- Front end of a servo motor: bolts it to the machine and carries the front bearing. Datum: mounting face z = 0, shaft axis, +z toward the machine.
- Machine: 100 square flange, pilot 95 h7 to z = 3, four 9 mm holes on a 115 circle at 45°.
- Oil seal 38 x 7, from z = -4 to 3.
- Bearing 47 outside, z = -20 to -8; its ring must slide. A 46 x 37 wave washer fills the 2 mm ahead of it.
- Frame tube: bore 90 H7, end face at z = -10, joint sealed by 1.5 mm O-ring cord.
- Four M4 bolts at (±29, ±43.5) arrive from behind, tips at z = -1.5, up to 4.8 kN each.
- The winding starts at z = -21.
- Bearing load 640 N radial; motor torque 19.1 N m.
- Coolant splash outside.
- 20,000 a year.

Seats on both sides, a square flange and a ribbed web in one piece suit a die casting in A380, with 0.5 mm left for turning the seats.

The flange is 10 mm thick, so each tie bolt holds in 8.5 mm of thread: 4,800 / (π × 4 × 8.5) = 45 MPa of shear. Its corners are clipped to 135 across. Pockets 5 mm deep in the mounting face keep the corner walls even.

The bearing bore is 47.02, which lets the outer ring slide under the wave washer. Its 56 mm boss leaves a wall of 4.5 mm, and six ribs tie it to the spigot.

The spigot enters the frame by 8 mm at 89.97 diameter. Its groove's floor lies 1.2 below the frame's bore, so the 1.5 cord is squeezed by a fifth.

The model, in FreeCAD:

```python
"""Front bracket."""

import math
import FreeCAD as App
import Part
from FreeCAD import Vector

SQUARE = 100
STOCK = 0.5  # left on the die castings for machining
DRAFT_OUT, DRAFT_IN = 1, 2
LEAD_IN = 0.5
M4 = 4
FLANGE_T, FLANGE_ACROSS, FLANGE_CORNER_R = 10, 135, 3
PILOT_D, PILOT_H = 95, 3
MOUNT_PCD, MOUNT_HOLE_D = 115, 9
TIE_X, TIE_Y = 29, 43.5
TIE_HOLES = [(i * TIE_X, j * TIE_Y) for i, j in ((1, 1), (-1, 1), (-1, -1), (1, -1))]
FRONT_REGISTER_D = 90
SPIGOT_L, SPIGOT_PLAY = 8, 0.03
GROOVE_W = 2
GROOVE_DEEP = 1.2
GROOVE_LAND = 1.3
FRONT_BEARING = (25, 47, 12)
SEAL = (24, 38, 7)
WAVE_SEAT = -6
WAVE_GAP = 2
FRONT_BEARING_Z = WAVE_SEAT - WAVE_GAP - FRONT_BEARING[2]
FRONT_SEAT_D = FRONT_BEARING[1] + 0.02  # the outer ring slides against the wave washer
SEAL_SEAT, SEAL_WALL_D = PILOT_H - SEAL[2], 30
FRONT_BOSS_D, FRONT_SHOULDER, FRONT_RECESS = 56, -2.5, -7
POCKET_RIM, POCKET_START, POCKET_REACH, POCKET_DEEP = 2.3, 18, 54.5, 5
RIBS, RIB_T = 6, 3
ORIGIN, UP = Vector(0, 0, 0), Vector(0, 0, 1)


def polar(radius, angle):
    return radius * math.cos(math.radians(angle)), radius * math.sin(math.radians(angle))


def lean(depth, draft=DRAFT_IN):
    return abs(depth) * math.tan(math.radians(draft))


def section(points):
    """Half of a round piece's section, as (radius, z), or (radius, z, rounding) where corners are rounded."""
    corners = [Vector(p[0], 0, p[1]) for p in points]
    turns = []
    for i, corner in enumerate(corners):
        rounding = points[i][2] if len(points[i]) > 2 else 0
        if not rounding:
            turns.append((corner,))
            continue
        back = (corners[i - 1] - corner).normalize()
        ahead = (corners[(i + 1) % len(corners)] - corner).normalize()
        half = back.getAngle(ahead) / 2
        reach = rounding / math.tan(half)
        middle = (back + ahead).normalize() * (rounding / math.sin(half) - rounding)
        turns.append((corner + back * reach, corner + middle, corner + ahead * reach))
    edges = []
    for before, turn in zip(turns[-1:] + turns[:-1], turns):
        edges.append(Part.LineSegment(before[-1], turn[0]).toShape())
        if len(turn) == 3:
            edges.append(Part.Arc(*turn).toShape())
    return Part.Face(Part.Wire(edges))


def disc(radius, x=0, y=0):
    return Part.Face(Part.Wire(Part.makeCircle(radius, Vector(x, y, 0))))


def drafted(core, radius, mouth, depth, draft, rounding=0):
    """A drafted solid with round corners, whose outline at the mouth lies a corner radius outside the core."""
    wall = section([
        (0, mouth), (radius, mouth),
        (radius - lean(depth, draft), mouth + depth, rounding), (0, mouth + depth)])

    def wall_at(point, out):
        return wall.rotated(ORIGIN, UP, math.degrees(math.atan2(out.y, out.x))).translated(point)

    prism = core.translated(Vector(0, 0, mouth)).extrude(Vector(0, 0, depth))
    pieces, ends = [prism], []
    # Straight and curved sides
    for edge in core.Edges:
        first, last = edge.ParameterRange
        middle = (first + last) / 2
        probe = edge.valueAt(middle) + edge.tangentAt(middle).cross(UP) * 0.01 + Vector(0, 0, mouth + depth / 2)
        side = -1 if prism.isInside(probe, 1e-6, False) else 1
        start, end = edge.valueAt(first), edge.valueAt(last)
        start_out = edge.tangentAt(first).cross(UP) * side
        end_out = edge.tangentAt(last).cross(UP) * side
        ends += [(start, start_out), (end, end_out)]
        if isinstance(edge.Curve, Part.Circle):
            piece = wall_at(start, start_out).revolve(edge.Curve.Center, edge.Curve.Axis, math.degrees(last - first))
        else:
            piece = wall_at(start, start_out).extrude(end - start)
        pieces.append(piece)
    # Round corners
    for vertex in core.Vertexes:
        a, b = [out for point, out in ends if point.distanceToPoint(vertex.Point) < 1e-4]
        pieces.append(wall_at(vertex.Point, a).revolve(vertex.Point, a.cross(b), math.degrees(a.getAngle(b))))
    return pieces[0].multiFuse(pieces[1:]).removeSplitter()


def spigot(register_d, root, way, length=SPIGOT_L):
    """Outside of a spigot with its O-ring groove, from the root to the end."""
    r, end = (register_d - SPIGOT_PLAY) / 2, root + way * length
    floor, a, b = register_d / 2 - GROOVE_DEEP, end - way * (GROOVE_LAND + GROOVE_W), end - way * GROOVE_LAND
    return [(r, root), (r, a), (floor, a), (floor, b), (r, b), (r, end - way * LEAD_IN), (r - LEAD_IN, end)]


MOUNT_HOLES = [polar(MOUNT_PCD / 2, 45 + 90 * k) for k in range(4)]
FRONT_SPIGOT = spigot(FRONT_REGISTER_D, -FLANGE_T, -1)
FRONT_BEARING_BORE = [(FRONT_SEAT_D / 2 + LEAD_IN, FRONT_BEARING_Z), (FRONT_SEAT_D / 2, FRONT_BEARING_Z + LEAD_IN), (FRONT_SEAT_D / 2, WAVE_SEAT), (SEAL_WALL_D / 2, WAVE_SEAT)]
SEAL_BORE = [(SEAL[1] / 2 + LEAD_IN, PILOT_H), (SEAL[1] / 2, PILOT_H - LEAD_IN), (SEAL[1] / 2, SEAL_SEAT), (SEAL_WALL_D / 2, SEAL_SEAT)]
PILOT = [(PILOT_D / 2 - LEAD_IN, PILOT_H), (PILOT_D / 2, PILOT_H - LEAD_IN), (PILOT_D / 2, 0)]


def flange_pockets():
    """In the mounting face; they keep the corners' walls even"""
    corner_r = 0.8
    low, high = POCKET_START + corner_r, SQUARE / 2 - POCKET_RIM - corner_r
    plan = Part.makePlane(high - low, high - low, Vector(low, low, 0))
    plan = plan.common(disc(POCKET_REACH - corner_r))
    plan = plan.cut(disc(PILOT_D / 2 + STOCK + 0.6 + corner_r))
    for (x, y), d in ((MOUNT_HOLES[0], MOUNT_HOLE_D), (TIE_HOLES[0], M4 + 2)):
        plan = plan.cut(disc(d / 2 + POCKET_RIM + corner_r, x, y))
    pockets = [drafted(core, corner_r, STOCK, -(POCKET_DEEP + STOCK), DRAFT_IN, 0.5) for core in plan.Faces]
    for normal in (Vector(1, 0, 0), Vector(0, 1, 0)):
        pockets += [pocket.mirror(ORIGIN, normal) for pocket in pockets]
    return pockets


def front_casting():
    """The front bracket as it leaves the die."""
    parting, face, top = -FLANGE_T - STOCK, STOCK, PILOT_H + STOCK
    boss_end, ring_end = FRONT_BEARING_Z - STOCK, -FLANGE_T - SPIGOT_L - STOCK
    seat, seal, wall = FRONT_SEAT_D / 2 - STOCK, SEAL[1] / 2 - STOCK, SEAL_WALL_D / 2 - STOCK
    boss, ring, pilot = FRONT_BOSS_D / 2, FRONT_REGISTER_D / 2 + STOCK, PILOT_D / 2 + STOCK
    ring_bore, pilot_bore, seal_boss = ring - 4, pilot - 3.2, seal + 4
    half = SQUARE / 2 - FLANGE_CORNER_R
    core = Part.makePlane(2 * half, 2 * half, Vector(-half, -half, 0)).common(disc(FLANGE_ACROSS / 2 - FLANGE_CORNER_R))
    flange = drafted(core.Faces[0], FLANGE_CORNER_R, parting, face - parting, DRAFT_OUT)
    flange = flange.cut(Part.makeCylinder(pilot - 1, 4 * FLANGE_T, Vector(0, 0, -2 * FLANGE_T)))
    # Pilot, web, bearing boss and spigot
    web = section([
        (wall, WAVE_SEAT - STOCK), (wall + 0.1, SEAL_SEAT + STOCK), (seal - lean(SEAL[2]), SEAL_SEAT + STOCK, 0.8), (seal, top),
        (seal_boss, top), (seal_boss + 0.4, FRONT_SHOULDER, 1.5), (boss, FRONT_SHOULDER, 2.5), (boss + 0.4, FRONT_RECESS, 1.5),
        (pilot_bore - lean(top - FRONT_RECESS, 3), FRONT_RECESS, 1.5), (pilot_bore, top),
        (pilot, top), (pilot + 0.1, face), (pilot + 0.1, parting), (ring + lean(SPIGOT_L), parting), (ring, ring_end),
        (ring_bore, ring_end), (ring_bore - lean(SPIGOT_L, 3), parting, 1.5), (boss + lean(boss_end - parting, 3), parting, 1.5), (boss, boss_end),
        (seat, boss_end), (seat - lean(boss_end - WAVE_SEAT), WAVE_SEAT - STOCK, 0.8)]).revolve(ORIGIN, UP, 360)
    casting = flange.fuse(web).removeSplitter()
    # Ribs from the boss to the spigot
    ends = []
    for z, inset in ((parting + 1, 0), (parting + 1 - SPIGOT_L, lean(SPIGOT_L, 3))):
        a, b, w = boss - 1.5 + inset, ring_bore + 1.5 - inset, (RIB_T + 0.5) / 2 - inset
        ends.append(Part.makePolygon([Vector(a, -w, z), Vector(b, -w, z), Vector(b, w, z), Vector(a, w, z), Vector(a, -w, z)]))
    rib = Part.makeLoft(ends, True, True)
    casting = casting.multiFuse([rib.rotated(ORIGIN, UP, k * 360 / RIBS) for k in range(RIBS)]).removeSplitter()
    for pocket in flange_pockets():
        casting = casting.cut(pocket)
    # Cored mounting holes and tie bolt holes
    for places, small, large in ((MOUNT_HOLES, MOUNT_HOLE_D - 2.2, MOUNT_HOLE_D - 2 * STOCK), (TIE_HOLES, 2.5, 3.1)):
        for x, y in places:
            casting = casting.cut(Part.makeCone(small / 2, large / 2, face - parting, Vector(x, y, parting)))
    return casting


ring_end, between = FRONT_SPIGOT[-1][1], FRONT_BOSS_D / 2 + 4
bracket = front_casting().common(section([
    *reversed(SEAL_BORE), *PILOT, (FLANGE_ACROSS, 0), (FLANGE_ACROSS, -FLANGE_T), *FRONT_SPIGOT,
    (between, ring_end), (between, FRONT_BEARING_Z), *FRONT_BEARING_BORE]).revolve(ORIGIN, UP, 360))
for places, d in ((MOUNT_HOLES, MOUNT_HOLE_D), (TIE_HOLES, M4)):
    for x, y in places:
        bracket = bracket.cut(Part.makeCylinder(d / 2, 4 * FLANGE_T, Vector(x, y, -2 * FLANGE_T)))

result = bracket.removeSplitter()
Part.show(result)
```
